This housing closes the pulley end of a belt-driven alternator and hangs it on a small tractor's engine. Positions run forward from the middle of the stator core, angles from the foot.

- Core: 114 mm across, front end at 10.75 mm. Centre it, but leave most of its back in the air.
- Three M5 through bolts: radius 60.5 mm, at 0, 120 and 240°, the washers under their heads at 39.5 mm.
- Bearing 6202, 35 mm across, from 31 to 42 mm. A flat retainer nips its outer ring from behind, with three M4 screws at radius 24 mm, same angles.
- Foot: M12 pivot 85 mm out, faces at 25 and 42.5 mm.
- M8 strap thread: 77.5 mm out at 180°, strap face at 40.5 mm.
- Fan blades turn at radii 36 to 50 mm, from 45.7 mm forward, and draw air out through you.

The belt loads the bearing with 524 N. Vibration is 10 g, air 65 °C. Mass counts. 20,000 a year.

Bearing, core and foot must be tied together by a light, hollow body, 20,000 times a year. That suits die casting in A380, machined only where it mates.

The core sits in a step 2 mm deep and 114.12 mm across. This centres it and leaves the rest of its back to the air.

From the hub, the 524 N runs out along six spokes, 8 mm wide, with 4.5 mm ribs inside. One spoke points at the foot and one at the strap's lug. The windows between them span radii of 30 to 51 mm, opposite the fan's blades.

The bearing stops at a front lip with a 29 mm opening. The hub's rear face lies 0.2 mm short of the bearing's, so the retainer presses on the ring and not on the casting.

The foot is a channel, with a 4.5 mm web between two ribs, which is stiffer than a flat arm of the same mass. The strap's thread is 12.5 mm long, about 1.5 diameters, because aluminium threads strip more easily than steel ones.

The part in build123d (millimetres):

```python
"""Front housing."""

from functools import cache
from math import cos, dist, radians, sin, tan
from build123d import *

CORE_D = 114
CORE_L = 21.5
DRAFT, CORE_DRAFT, RIB_DRAFT = 1, 1.5, 3
STOCK = 0.5  # left on the castings where they are machined
RIM_FACE, RIM_R, BODY_R = 8.75, 59.25, 57.6
PARTING = RIM_FACE - STOCK
ROOM_R, END_WALL, ROOM_FILLET = BODY_R - 2.3, 3, 2
STEP_D = CORE_D + 0.12  # centres the core
ROOT_R, EDGE_R = 1.5, 0.8
LEAD_IN = 0.3  # chamfer at the mouths of machined holes
BOLT_R = 60.5
BOLT_ANGLES = (0, 120, 240)
BOSS_R = 5.8
FOOT_REACH, FOOT_R, FOOT_FLANK = 85, 12.5, 17
FOOT_HOLE = 12.5  # for the engine's M12 pivot bolt
FOOT_RIB, FOOT_RIB_START, FOOT_RIB_END, FOOT_SADDLE_R = 3.5, 54, 73.5, 59.4
FOOT_ARM_R = FOOT_R - 0.2
FOOT_WEB = 4.5
FRONT_RIM_END, FRONT_FACE, FRONT_EDGE_R, FRONT_RIB_ROOT = 13.5, 39.5, 1, 18.5
FRONT_FOOT_IN, FRONT_FOOT_OUT = 25, 42.5
LUG_REACH, LUG_R, LUG_FROM, LUG_TO = 77.5, 9.5, 28, 40.5
LUG_FLANK, LUG_ARM_R, LUG_WEB, LUG_THREAD = 20, 9.1, FRONT_FACE - 6, 8  # M8 for the tensioning strap
FRONT_HUB_R, FRONT_HUB_END, FRONT_LIP_D, LOBE_R = 21, 46.5, 29, 4.8
WINDOWS, WINDOW_IN, WINDOW_OUT, WINDOW_R = 6, 30, 51, 3
SPOKE_W, SPOKE_RIB_W, SPOKE_RIB_H = 8, 3, 4.5
FRONT_BEARING, FRONT_BEARING_Z = (15, 35, 11, 21.4), 31  # 6202, located
FRONT_BEARING_END = FRONT_BEARING_Z + FRONT_BEARING[2]
FRONT_HUB_FACE = FRONT_BEARING_Z + 0.2  # the outer ring stands proud, so that the retainer nips it
RETAINER_SCREW_R = 24
PITCH = {3: 0.5, 4: 0.7, 5: 0.8, 6: 1, 8: 1.25, 10: 1.5, 14: 1.5}
CLEAR = {3: 3.4, 4: 4.5, 5: 5.5, 6: 6.6}


def polar(r, angle):
    return r * cos(radians(angle)), r * sin(radians(angle))


def slope(angle):
    return tan(radians(angle))


def level(z):
    return Plane.XY.offset(z)


def outline(points, plane=Plane.XZ):
    """A closed outline, by default (radius, z) for a revolve. A third number rounds that corner."""
    with BuildSketch(plane) as sketch:
        with BuildLine():
            Polyline(*[p[:2] for p in points], close=True)
        make_face()
        for p in points:
            if len(p) == 3:
                fillet(sketch.vertices().sort_by_distance((*p[:2], 0))[0], p[2])
    return sketch.sketch


def to_axis(profile):
    """A turned profile, closed along the axis."""
    return outline([(0, profile[0][1]), *profile, (0, profile[-1][1])])


def arm_outline(reach, end_r, flank):
    """An arm along x with a round end, whose flanks spread until they are inside the housing."""
    x, y = polar(end_r, 90 - flank)
    root = 0.8 * BODY_R
    root_y = y + (reach + x - root) * slope(flank)
    with BuildSketch() as sketch:
        with BuildLine():
            Polyline((reach + x, y), (root, root_y), (root, -root_y), (reach + x, -y))
            ThreePointArc((reach + x, -y), (reach + end_r, 0), (reach + x, y))
        make_face()
    return sketch.sketch


def windows_outline(r0, r1, count, spoke, corner, z):
    """The openings between the spokes of a wheel."""
    with BuildSketch(level(z)) as sketch:
        Circle(r1)
        Circle(r0, mode=Mode.SUBTRACT)
        with PolarLocations(r1 / 2 + 1, count):
            Rectangle(r1, spoke, mode=Mode.SUBTRACT)
        fillet(sketch.vertices(), corner)
    return sketch.sketch


UP = (Align.CENTER, Align.CENTER, Align.MIN)
DOWN = (Align.CENTER, Align.CENTER, Align.MAX)
FLIP = Rot(180, 0, 0)


def hanging(sketch, z, depth, draft):
    """A drafted boss or rib that hangs down from the level z."""
    with BuildPart() as part:
        extrude(sketch, depth, taper=draft)
        mirror(about=level(z / 2), mode=Mode.REPLACE)
    return part.part


def bolt_boss(end, edge):
    with BuildPart() as part:
        extrude(level(PARTING) * arm_outline(BOLT_R, BOSS_R, 0), end - PARTING, taper=DRAFT)
        fillet(part.edges().group_by(Axis.Z)[-1], edge)
    return part.part


def core_pins(reach, angles, d, z0, z1, draft=CORE_DRAFT, blind=False):
    """Cored holes, d across at z0, that narrow toward z1."""
    tip = (d / 2 - abs(z1 - z0) * slope(draft), z1)
    pin = to_axis([(d / 2, z0), (*tip, EDGE_R) if blind else tip])
    with BuildPart() as part:
        with Locations([polar(reach, a) for a in angles]):
            add(revolve(pin, Axis.Z, mode=Mode.PRIVATE))
    return part.part


def foot_pin(foot_in, foot_out):
    return core_pins(FOOT_REACH, [0], FOOT_HOLE - STOCK, foot_in - STOCK, foot_out + STOCK)


def lug_pin():
    return core_pins(LUG_REACH, [180], LUG_THREAD - PITCH[LUG_THREAD] - STOCK, LUG_FROM, LUG_TO)


def front_bolt_pins():
    return core_pins(BOLT_R, BOLT_ANGLES, CLEAR[5] - STOCK, PARTING, FRONT_FACE, DRAFT)


def retainer_pins():
    return core_pins(RETAINER_SCREW_R, BOLT_ANGLES, CLEAR[4] - STOCK, FRONT_HUB_FACE - STOCK, FRONT_HUB_END)


def countersink(d):
    """The lead-in of a hole that runs up from z = 0."""
    with BuildPart() as part:
        Cone(d / 2 + LEAD_IN, d / 2, LEAD_IN, align=UP)
    return part.part


def eye(reach, r, z0, z1):
    """The round end of a foot or lug."""
    with BuildPart() as part:
        with BuildSketch(level(z0)):
            with Locations((reach, 0)):
                Circle(r)
        extrude(amount=z1 - z0, taper=DRAFT)
        fillet(part.edges().sort_by(Axis.Z)[-1], ROOT_R)
    return part.part


def foot_outline(foot_in):
    """A foot's arm at the parting; with its draft it ends just inside the eye."""
    return arm_outline(FOOT_REACH, FOOT_ARM_R + (foot_in - PARTING) * slope(DRAFT), FOOT_FLANK)


def saddle_r(z):
    """Outside radius of the wall under a foot or lug."""
    return FOOT_SADDLE_R + (z - PARTING + 1) * slope(DRAFT)


def saddle(web):
    """Under a foot or lug the wall draws with the core, and blends into the web."""
    beyond, start = FOOT_REACH + 2 * FOOT_R, PARTING - 1
    side = outline([(0, start), (saddle_r(start), start), (saddle_r(web), web, ROOT_R), (beyond, web), (beyond, web + 1), (0, web + 1)], Plane.YZ)
    with BuildPart() as part:
        revolve(side, Axis.Z)
    return part.part


def over_ribs(rib_root, foot_in):
    """The room over a foot's sloping ribs, seen from the side."""
    beyond, start = FOOT_REACH + 2 * FOOT_R, PARTING - 1
    return outline([(FOOT_RIB_START, start), (beyond, start), (beyond, foot_in + 0.3), (FOOT_RIB_END, foot_in + 0.3, 6), (FOOT_RIB_START, rib_root)])


def foot_channel(rib_root, foot_in, web):
    """The room on a foot's inner side: over its sloping ribs, and between them down to the web."""
    with BuildPart() as part:
        with BuildSketch(level(rib_root - 1)) as pocket:
            add(arm_outline(FOOT_REACH, FOOT_R - FOOT_RIB, FOOT_FLANK))
            with Locations((FOOT_REACH, 0)):
                Circle(FOOT_R - 0.1, mode=Mode.SUBTRACT)
            fillet(pocket.vertices(), ROOT_R)
        extrude(amount=web - rib_root + 1, taper=CORE_DRAFT)
        fillet(part.edges().group_by(Axis.Z)[-1], 0.6)
        extrude(over_ribs(rib_root, foot_in), BODY_R / 2, both=True)
        add(saddle(web), mode=Mode.SUBTRACT)
    return part.part


def housing_block(rim_end, face, edge, rib_root, foot_in, foot_out, boss_end, lugs=()):
    """The housing's outside: drafted body, bolt bosses, rim, and a foot of channel section."""
    floor = face - END_WALL
    with BuildPart() as part:
        with BuildSketch(level(PARTING)) as plan:
            Circle(BODY_R)
            add([foot_outline(foot_in), *lugs])
            if boss_end == face:
                add([arm_outline(BOLT_R, BOSS_R, 0).rotate(Axis.Z, a) for a in BOLT_ANGLES[1:]])
            fillet([v for v in plan.vertices() if abs(dist((v.X, v.Y), (0, 0)) - BODY_R) < 0.01], ROOT_R)
        extrude(amount=face - PARTING, taper=DRAFT)
        fillet(part.edges().group_by(Axis.Z)[-1], edge)
        if boss_end < face:
            add([bolt_boss(boss_end, edge).rotate(Axis.Z, a) for a in BOLT_ANGLES[1:]])
            fillet([e for e in part.edges(Select.NEW) if e.center().Z > RIM_FACE], 1)
        add(foot_channel(rib_root, foot_in, face - FOOT_WEB), mode=Mode.SUBTRACT)
        with Locations((FOOT_REACH, 0, foot_in)):
            Cylinder(FOOT_R + 0.5, FOOT_R, align=DOWN, mode=Mode.SUBTRACT)
        add(eye(FOOT_REACH, FOOT_R, foot_in - STOCK, foot_out + STOCK))
        fillet(part.edges().sort_by_distance((FOOT_REACH - FOOT_R, 0, face))[0], 1)
        add(foot_pin(foot_in, foot_out), mode=Mode.SUBTRACT)
        # the third bolt's boss lies in the channel
        add(hanging(arm_outline(BOLT_R, BOSS_R - 0.4 + (floor - PARTING) * slope(DRAFT), 0), floor, floor - PARTING, DRAFT))
        fillet([e for e in part.edges(Select.NEW) if e.center().Z > RIM_FACE], 1)
        # rim round the core
        rim_top = RIM_R - (rim_end - PARTING) * slope(DRAFT)
        revolve(outline([(ROOM_R, PARTING), (RIM_R, PARTING), (rim_top, rim_end, EDGE_R), (ROOM_R, rim_end)]), Axis.Z)
    return part.part


def room_outline(face, r=ROOM_R):
    """The cored inside of a housing, with the step for the stator as cast."""
    floor, step, step_r = face - END_WALL, CORE_L / 2 - STOCK, STEP_D / 2 - STOCK
    return outline([(0, PARTING), (step_r, PARTING), (step_r - 0.1, step), (r, step),
                    (r - (floor - step) * slope(CORE_DRAFT), floor, ROOM_FILLET), (0, floor)])


def cored_seat(mouth, floor, end, seat_d, lip_d):
    """A bearing's seat and the hole through its lip, as cast."""
    seat, lip, floor = seat_d / 2 - STOCK + 0.1, lip_d / 2 - STOCK, floor - STOCK
    return outline([(0, mouth), (seat, mouth), (seat - (floor - mouth) * slope(CORE_DRAFT), floor, EDGE_R),
                    (lip, floor), (lip - (end - floor) * slope(RIB_DRAFT), end), (0, end)])


def bored_seat(mouth, floor, end, seat_d, lip_d):
    """The same as bored, with a lead-in."""
    seat, lip = seat_d / 2, lip_d / 2
    return [(seat + 0.4, mouth), (seat, mouth + 0.7), (seat, floor), (lip, floor), (lip, end)]


FRONT_SEAT = (FRONT_BEARING_END, FRONT_HUB_END, FRONT_BEARING[1], FRONT_LIP_D)
STEP_PROFILE = [(STEP_D / 2 + 0.2, RIM_FACE), (STEP_D / 2, RIM_FACE + 0.4), (STEP_D / 2, CORE_L / 2)]


def machined(casting, foot_in, foot_out):
    """The cuts for the core and the foot: rim face, stator step, foot faces and pivot hole."""
    rim_out = BOLT_R + BOSS_R + 1
    with BuildPart() as part:
        add(casting)
        revolve(to_axis([(rim_out, PARTING), (rim_out, RIM_FACE), *STEP_PROFILE]), Axis.Z, mode=Mode.SUBTRACT)
        with Locations((FOOT_REACH, 0, foot_in - STOCK), (FOOT_REACH, 0, foot_out)):
            Cylinder(FOOT_R + 0.5, STOCK, align=UP, mode=Mode.SUBTRACT)
        with Locations((FOOT_REACH, 0, foot_in)):
            Cylinder(FOOT_HOLE / 2, foot_out - foot_in, align=UP, mode=Mode.SUBTRACT)
        with Locations(Pos(FOOT_REACH, 0, foot_in), Pos(FOOT_REACH, 0, foot_out) * FLIP):
            add(countersink(FOOT_HOLE), mode=Mode.SUBTRACT)
    return part.part


def lobed_outline(r, lobe_r):
    """A round with a lobe at each of the bearing retainer's screws."""
    with BuildSketch() as sketch:
        Circle(r)
        with PolarLocations(RETAINER_SCREW_R / 2, len(BOLT_ANGLES)):
            SlotCenterToCenter(RETAINER_SCREW_R, 2 * lobe_r)
        fillet([v for v in sketch.vertices() if abs(dist((v.X, v.Y), (0, 0)) - r) < 0.01], 2)
    return sketch.sketch


def lug_outline():
    """The arm of the tensioning strap's lug at the parting, opposite the foot."""
    return arm_outline(LUG_REACH, LUG_ARM_R + (LUG_WEB - PARTING) * slope(DRAFT), LUG_FLANK).rotate(Axis.Z, 180)


@cache
def front_casting():
    floor = FRONT_FACE - END_WALL
    with BuildPart() as under_lug:
        with Locations((-LUG_REACH, 0, PARTING)):
            Box(BODY_R + LUG_R, BODY_R, LUG_WEB - PARTING, align=UP)
        add(saddle(LUG_WEB), mode=Mode.SUBTRACT)
    with BuildPart() as part:
        add(housing_block(FRONT_RIM_END, FRONT_FACE, FRONT_EDGE_R, FRONT_RIB_ROOT, FRONT_FOOT_IN, FRONT_FOOT_OUT, FRONT_FACE, [lug_outline()]))
        # lug for the tensioning strap; its eye draws both ways from the web's underside, where the die parts
        add(under_lug.part, mode=Mode.SUBTRACT)
        add(eye(-LUG_REACH, LUG_R, LUG_WEB, LUG_TO))
        with Locations((-LUG_REACH, 0, LUG_FROM)):
            Cone(LUG_R - (LUG_WEB - LUG_FROM) * slope(DRAFT), LUG_R, LUG_WEB - LUG_FROM, align=UP)
        revolve(room_outline(FRONT_FACE), Axis.Z, mode=Mode.SUBTRACT)
        # bearing hub, on both sides of the wall
        hub = lobed_outline(FRONT_HUB_R, LOBE_R)
        extrude(level(FRONT_FACE) * hub, FRONT_HUB_END - FRONT_FACE, taper=RIB_DRAFT)
        add(hanging(hub, floor, floor - FRONT_HUB_FACE + STOCK, RIB_DRAFT))
        fillet([e for z in (floor, FRONT_FACE) for e in part.edges().filter_by_position(Axis.Z, z - 0.01, z + 0.01)
                if dist(tuple(e @ 0.5)[:2], (0, 0)) < WINDOW_IN], EDGE_R)
        # ribbed spokes with the air's way out between them
        root, tip = SPOKE_RIB_W / 2, SPOKE_RIB_W / 2 - SPOKE_RIB_H * slope(RIB_DRAFT)
        side = [(tip, floor - SPOKE_RIB_H, EDGE_R), (root, floor, 1), (root + 1.5, floor), (root + 1.5, floor + 0.5)]
        rib = outline([*side, *[(-p[0], *p[1:]) for p in reversed(side)]], Plane.YZ.offset(FRONT_HUB_R - 2))
        for k in range(WINDOWS):
            extrude(rib.rotate(Axis.Z, k * 360 / WINDOWS), ROOM_R - FRONT_HUB_R + 2, dir=(*polar(1, k * 360 / WINDOWS), 0))
        extrude(windows_outline(WINDOW_IN, WINDOW_OUT, WINDOWS, SPOKE_W, WINDOW_R, floor), END_WALL + 1, taper=RIB_DRAFT, mode=Mode.SUBTRACT)
        revolve(cored_seat(FRONT_HUB_FACE - STOCK, *FRONT_SEAT), Axis.Z, mode=Mode.SUBTRACT)
        add([lug_pin(), front_bolt_pins(), retainer_pins()], mode=Mode.SUBTRACT)
    return part.part


with BuildPart() as part:
    add(machined(front_casting(), FRONT_FOOT_IN, FRONT_FOOT_OUT))
    # hub face and seat for bearing 6202
    with Locations((0, 0, FRONT_HUB_FACE)):
        Cylinder(WINDOW_IN, STOCK, align=DOWN, mode=Mode.SUBTRACT)
    revolve(to_axis(bored_seat(FRONT_HUB_FACE, *FRONT_SEAT)), Axis.Z, mode=Mode.SUBTRACT)
    # holes for the through bolts, the retainer's screws and the strap's bolt
    with BuildSketch():
        with PolarLocations(BOLT_R, len(BOLT_ANGLES)):
            Circle(CLEAR[5] / 2)
        with PolarLocations(RETAINER_SCREW_R, len(BOLT_ANGLES)):
            Circle(CLEAR[4] / 2)
        with Locations((-LUG_REACH, 0)):
            Circle(LUG_THREAD / 2)
    extrude(amount=FRONT_HUB_END, mode=Mode.SUBTRACT)
    with Locations(Pos(-LUG_REACH, 0, LUG_FROM), Pos(-LUG_REACH, 0, LUG_TO) * FLIP):
        add(countersink(LUG_THREAD), mode=Mode.SUBTRACT)

result = part.part
```
